Six of these hold the plain bearings of a scissor lift, 720 a year. Four close the ends of round S355 tubes, 48 mm outside with a 4 mm wall. Two go through 40 mm holes in S355 box-section arms 30 mm wide.

Taking the tube's end or the arm's inner face as datum, a bush's flange seats 4 mm outside it. The bushes are bronze, 24 mm outside and 14 mm long, with a 30 mm flange, for a 20 mm axle. In the arms a second bush enters from the opposite face. The worst-loaded boss, at the scissor's centre, carries about 6 kN while the joint swings slowly through 22 degrees.

A thin tube wall cannot hold a pressed bush, so each joint needs a thick ring welded in. One turned shape serves both places.

The plug is 39.9 mm across, a slip fit in the 40 mm tube bore and in the arm's hole. Its 48 mm collar, 4 mm thick, matches the tube's outside and gives the weld an edge; on the arm it lies against the inner face. The plug is 30 mm long, so it ends flush with the arm's far side. The full 34 mm then takes two 14 mm bushes with 6 mm between them.

About 8 mm of wall remains round the 24 mm bore. At 6 kN the two bushes see 6,000 / (2 × 14 × 20) = 11 MPa. S355 matches the frame it is welded to. The bore is reamed in line after welding, because weld heat would shift a finished seat.

The model, in CadQuery:

```python
"""Bush boss."""

import cadquery as cq

SLIP = 0.1  # slip fit of a spigot that is welded or screwed home
EDGE = 0.5  # lead-in chamfer
BUSH_D = 24
BOSS_D, BOSS_L, COLLAR_T = 40, 30, 4
PIVOT_TUBE_D = 48


def half_section(*corners):
    """(radius, z) corners of a turned piece."""
    return cq.Workplane("XZ").polyline(corners).close()


bore = BUSH_D
t = COLLAR_T

r, collar = BOSS_D / 2 - SLIP / 2, PIVOT_TUBE_D / 2
plug = half_section(
    (bore / 2 + EDGE, -BOSS_L),
    (r - 1, -BOSS_L),
    (r, 1 - BOSS_L),
    (r, 0),
    (collar, 0),
    (collar, t - EDGE),
    (collar - EDGE, t),
    (bore / 2 + EDGE, t),
    (bore / 2, t - EDGE),
    (bore / 2, EDGE - BOSS_L),
).revolve(360, (0, 0, 0), (0, 1, 0))

result = plug
```
